A micrometer pushes a brass rod, and the rod's end needs a face that the turning spindle can rub on. That face is this part.

Take the spindle's flat end as zero, counting along the rod. The spindle is hardened, 6.35 mm in diameter, and turns while it presses with up to 200 N. The rod's 5 mm shoulder lies at 13.5 mm. From there a spigot of 4.03 mm diameter points back toward the spindle, 7.5 mm long. The part must stay on the rod when the spindle backs away and a spring makes the rod follow.

The rod may sit a few tenths off the spindle's axis. Its next bearing begins 50 mm from the spindle's end and comes no nearer than 45 mm as the rod moves. Quantity: 60 a year.

Brass would wear under a hardened spindle that turns under load, so the contact face is stainless steel 303, turned and reamed in one piece.

The outside is 9 mm. After the 0.2 mm chamfer a flat of 8.6 mm remains, 1.1 mm wider than the spindle all round, so an off-centre rod still gives full contact. The pressure is 200 / 31.7 = 6.3 MPa.

The length of 13.5 mm brings the rear face onto the rod's shoulder. The push goes through that shoulder and not through the bottom of the hole, so the chamfer at the hole's mouth has to be small. One of 0.4 mm would open the mouth to 4.8 mm and leave the 5 mm shoulder a ring 0.1 mm wide, with 200 / 1.54 = 130 MPa. A broken edge on the rod would take even that away, and the press fit alone would then carry the push. All edges are therefore chamfered by 0.2 mm: the ring is 0.3 mm wide, and the pressure 200 / 4.43 = 45 MPa. If the rod's edge is broken by 0.1 mm, it is 200 / 2.89 = 69 MPa. The hole is 4 mm in diameter and 8.5 deep: the spigot presses in with 0.03 mm of interference and leaves 1 mm free at the bottom. That leaves 5 mm of solid metal behind the contact face.

The model, in build123d:

```python
"""Rod tip."""

from build123d import *

def outline(corners):
    """A sketch through corners (u, v), rounded where a corner is (u, v, radius)."""
    with BuildSketch() as sketch:
        area = sum(a[0] * b[1] - a[1] * b[0] for a, b in zip(corners, corners[1:] + corners[:1]))
        Polygon(*[c[:2] for c in (corners if area > 0 else corners[::-1])], align=None)
        for u, v, radius in (c for c in corners if len(c) == 3 and c[2]):
            fillet(sketch.vertices().sort_by_distance((u, v, 0))[0], radius)
    return sketch.sketch


def turned(start, outside, inside=(), edge=0.5):
    """Revolves steps of (diameter, length) about z, outside and inside both from start, with the corners chamfered."""
    def stair(steps):
        z, points = start, []
        for d, length in steps:
            points += [(d / 2, z), (d / 2, z + length)]
            z += length
        return points

    total = sum(length for _, length in outside)
    rest = total - sum(length for _, length in inside)
    corners, points = stair(outside) + stair([*inside, (0, rest)] if rest > 1e-6 else inside)[::-1], []
    for k, corner in enumerate(corners):
        here = Vector(corner)
        back, on = Vector(corners[k - 1]) - here, Vector(corners[(k + 1) % len(corners)]) - here
        if edge and on.cross(back).Z > 0 and corner[0] > 1.5 and min(back.length, on.length) > 2.2 * edge:
            points += [tuple(here + way.normalized() * edge)[:2] for way in (back, on)]
        else:
            points.append(corner)
    revolve(Plane.XZ * outline(points), Axis.Z)


with BuildPart() as tip:
    turned(0, [(9, 13.5)], [(0, 5), (4, 8.5)], 0.2)  # a larger chamfer at the hole's mouth would narrow the seat of the rod's shoulder

result = tip.part
```
